A robot vacuum carries its battery in a well that opens through the belly. This part closes the well and bears the pack; the user may remove it with a screwdriver.

Datum: ground under the robot's centre, z up, front −y; mm.

- Belly at z 11; nothing may stand below it
- Recess round the well: 77.4 × 46.4, centred on y −46, 1.6 deep, with two round-ended bands 7.4 wide across it that end at the screws; at the middle of its front edge a notch, 6 wide and 0.5 deep, leaves room for what stands of a gate
- Screws of 2.2 mm, head Ø4.2 × 1.8, at (±42.4, −30) and (±42.4, −62); at each a pocket of Ø7.4 up to z 14.4
- Pack: 270 g, 74 × 43, underside at z 12.6, pressed down by a thin foam pad
- 300,000 a year

The pack weighs under 3 N, so strength hardly matters; a flush underside does, because the robot slides over rug edges. A plate 1.6 mm thick in moulded ABS fills the recess with 0.2 mm of play all round, and the pack lies directly on it.

The plate is thinner than a screw head. At each screw I therefore add a boss, 7 mm across, that rises into the pocket to z 14.4. The head sinks 2 mm into it and lies just inside the belly, on 1.4 mm of plastic. The same bosses locate the cover before the first screw bites.

The two bands run across the whole plate and end in ears outside the well, so the screws stay clear of the pack. All features point along one pull, and a plain two-plate mould makes the part. Its gate lies at the middle of the front edge, where the notch clears up to 0.5 mm of it; the play of 0.2 mm alone would not.

The part in FreeCAD (millimetres):

```python
"""Battery cover."""

import math

import FreeCAD as App
import Part
from FreeCAD import Vector

THIN = 1.6
DRAFT = 0.6  # degrees
SMALL_CLEAR = 2.5
BELLY_Z = 11
BATTERY, BATTERY_Y = (74, 43, 43), -46  # four cells 21700
COVER_SCREWS = [(x, BATTERY_Y + dy) for dy in (16, -16) for x in (-42.4, 42.4)]


def rect(x0, x1, y0, y1, z, r, grow=0):
    """A rounded rectangle at height z."""
    x0, x1, y0, y1, r = x0 - grow, x1 + grow, y0 - grow, y1 + grow, r + grow
    k = r * (1 - math.sqrt(0.5))
    corners = [
        (Vector(x1 - r, y0, z), Vector(x1 - k, y0 + k, z), Vector(x1, y0 + r, z)),
        (Vector(x1, y1 - r, z), Vector(x1 - k, y1 - k, z), Vector(x1 - r, y1, z)),
        (Vector(x0 + r, y1, z), Vector(x0 + k, y1 - k, z), Vector(x0, y1 - r, z)),
        (Vector(x0, y0 + r, z), Vector(x0 + k, y0 + k, z), Vector(x0 + r, y0, z)),
    ]
    edges = []
    for i, corner in enumerate(corners):
        edges.append(Part.LineSegment(corners[i - 1][2], corner[0]).toShape())
        edges.append(Part.Arc(*corner).toShape())
    return Part.Wire(edges)


def bar(a, b, width, z):
    """A round-ended bar from a to b, along x, at height z."""
    r = width / 2
    (x0, y), (x1, _) = a, b
    return Part.Wire([
        Part.LineSegment(Vector(x0, y - r, z), Vector(x1, y - r, z)).toShape(),
        Part.Arc(Vector(x1, y - r, z), Vector(x1 + r, y, z), Vector(x1, y + r, z)).toShape(),
        Part.LineSegment(Vector(x1, y + r, z), Vector(x0, y + r, z)).toShape(),
        Part.Arc(Vector(x0, y + r, z), Vector(x0 - r, y, z), Vector(x0, y - r, z)).toShape(),
    ])


def inset(height):
    """How far a drafted wall moves in over the height."""
    return height * math.tan(math.radians(DRAFT))


def holes(d, spots, z0, z1):
    return [Part.makeCylinder(d / 2, z1 - z0, Vector(x, y, z0)) for x, y in spots]


def battery_bay(z, grow=0):
    return rect(-BATTERY[0] / 2, BATTERY[0] / 2, BATTERY_Y - BATTERY[1] / 2, BATTERY_Y + BATTERY[1] / 2, z, 0.3, 0.7 + grow)


# the plate narrows toward the belly
top = BELLY_Z + THIN
step = inset(THIN)
plate = Part.makeLoft([battery_bay(BELLY_Z, 0.8 - step), battery_bay(top, 0.8)], True, True)
cover_ears = [
    Part.makeLoft([bar(a, b, 7 - 2 * step, BELLY_Z), bar(a, b, 7, top)], True, True)
    for a, b in (COVER_SCREWS[:2], COVER_SCREWS[2:])
]
cover = plate.multiFuse(cover_ears).removeSplitter()

# screw bosses
boss = 14.4 - top
bosses = [Part.makeCone(3.5, 3.5 - inset(boss), boss, Vector(x, y, top)) for x, y in COVER_SCREWS]
cover = cover.multiFuse(bosses).removeSplitter()

for hole in holes(4.6, COVER_SCREWS, BELLY_Z, 13) + holes(SMALL_CLEAR, COVER_SCREWS, BELLY_Z, 14.4):
    cover = cover.cut(hole)

result = cover.removeSplitter()
Part.show(result)
```
